The front of a deep drawer is a frame, 124.6 mm wide and 143 mm high, round a loose 7 mm panel; this is one of its two uprights, 600 a year. It meets 20 mm wide crosspieces at 45 degrees. From its outer edge and show face, the panel's edge lies 11.8 mm in and its face 3 mm back, and the panel swells up to 0.6 mm toward it; a 6 mm drawer side lies flush with the outer edge from 10 mm back. Pegs of 2 mm come through that side at 35.5, 71.5 and 107.5 mm up, 14 mm back, entering 8 mm; another runs in from each end, 6 mm in and 6 mm back. A 70 N pull on the panel passes through the frame.

Grain along its length keeps the frame's height steady, so the upright is ash, mitred, routed and lacquered. Its 18 mm thickness adds up from the front: a 3 mm lip, a 7.1 mm groove for the panel, and a 7.9 mm rear wall.

The groove's floor is 11 mm from the outer edge, which gives the panel 0.8 mm to swell. The lip takes the pull from the panel. The rear wall is thick enough for the side's pegs to have almost 3 mm of wood before and behind them. Along its outer edge an 8 x 6 mm rebate receives the drawer side, giving a glue face as well as pegs. The side's grain crosses the upright's, and its 136 mm height swells and shrinks by about 1.5 mm over a year, so it is glued only between the outer pegs; glued all the way, it could split.

The lip's inner edge bows 1.5 mm toward the panel and is rounded, with 5 mm radii at the field's corners, which a router can cut. Groove and rebate run right through; the mitres hide their ends.

The model, in CadQuery:

```python
"""Border stile, lying on its back: its length runs along x from the middle, its outer edge is on y = 0, its back on z = 0 and its show face on z = 18."""

import cadquery as cq

WIDTH, HEIGHT = 326, 250
BOARD = 7  # sides, bottom, shelves and dividers
TOP = 15
EASE_R = 1.5
LOW_H = 61
MID_W = 179
GLUE = 0.1
PLINTH_H = 16
PEG_L = 14
PEG_HOLE = 2.05
HOLE_EXTRA = 1
INNER = WIDTH - 2 * BOARD
LOW_Z = PLINTH_H + BOARD
MID_Z = LOW_Z + LOW_H + BOARD
TOP_Z = HEIGHT - TOP
DEEP_W = INNER - MID_W - BOARD
PLAY = 0.7  # at each side
REBATE, WALL = 8, 6  # the box behind each front; its bottom is as thick as its walls
FRAME_PEG_PITCH, MITRE_PEG = 36, 6
BORDER, BORDER_T, FIELD_R, RAIL_BOW, STILE_BOW, FRAME_GAP = 15.5, 3, 5, 2.5, 1.5, 1
FRAME_W, FRAME_T, FRAME_WEB = 20, 18, 11  # the border is a frame, grooved for its panel
PANEL_T = 7
FRAME_H = TOP_Z - MID_Z - FRAME_GAP  # a frame doesn't swell


def mitre(member, length, across):
    """Keeps that member of a frame whose outer edge lies on the x axis."""
    wedge = (
        cq.Workplane("XY")
        .polyline([(-length / 2, 0), (length / 2, 0), (length / 2 - across, across), (across - length / 2, across)])
        .close()
        .extrude(HEIGHT)
    )
    return member.intersect(wedge)


length = FRAME_H
across = DEEP_W - 2 * PLAY
bow = STILE_BOW
other_bow = RAIL_BOW

x, y0, y1 = length / 2 - BORDER, BORDER, across - BORDER
lip = FRAME_T - BORDER_T
groove = lip - PANEL_T - GLUE

field = (
    cq.Sketch()
    .arc((-x, y0), (0, y0 + bow), (x, y0))
    .arc((x, y0), (x - other_bow, across / 2), (x, y1))
    .arc((x, y1), (0, y1 - bow), (-x, y1))
    .arc((-x, y1), (-x + other_bow, across / 2), (-x, y0))
    .assemble()
    .vertices()
    .fillet(FIELD_R)
    .reset()
)
border = (
    cq.Workplane("XY", origin=(0, 0, lip))
    .box(length, across, BORDER_T, centered=(True, False, False))
    .cut(cq.Workplane("XY", origin=(0, 0, lip)).placeSketch(field).extrude(BORDER_T))
    .faces(">Z")
    .edges()
    .fillet(EASE_R)
)

# behind the lip: a groove for the panel, and a rebate for the box
back = (
    cq.Workplane("YZ")
    .polyline([(WALL, 0), (FRAME_W, 0), (FRAME_W, groove), (FRAME_WEB, groove), (FRAME_WEB, lip), (0, lip), (0, REBATE), (WALL, REBATE)])
    .close()
    .extrude(length / 2, both=True)
)
member = mitre(border.union(back), length, FRAME_W)

side_pegs = (
    cq.Workplane("XZ")
    .pushPoints([(i * FRAME_PEG_PITCH, REBATE / 2) for i in (-1, 0, 1)])
    .circle(PEG_HOLE / 2)
    .extrude(-(PEG_L + HOLE_EXTRA))
)
# one across each mitre
mitre_pegs = (
    cq.Workplane("YZ", origin=(-length / 2, 0, 0))
    .pushPoints([(MITRE_PEG, FRAME_T - MITRE_PEG)])
    .circle(PEG_HOLE / 2)
    .extrude(PEG_L + HOLE_EXTRA)
    .mirror("YZ", (0, 0, 0), union=True)
)

result = member.cut(side_pegs).cut(mitre_pegs)
```
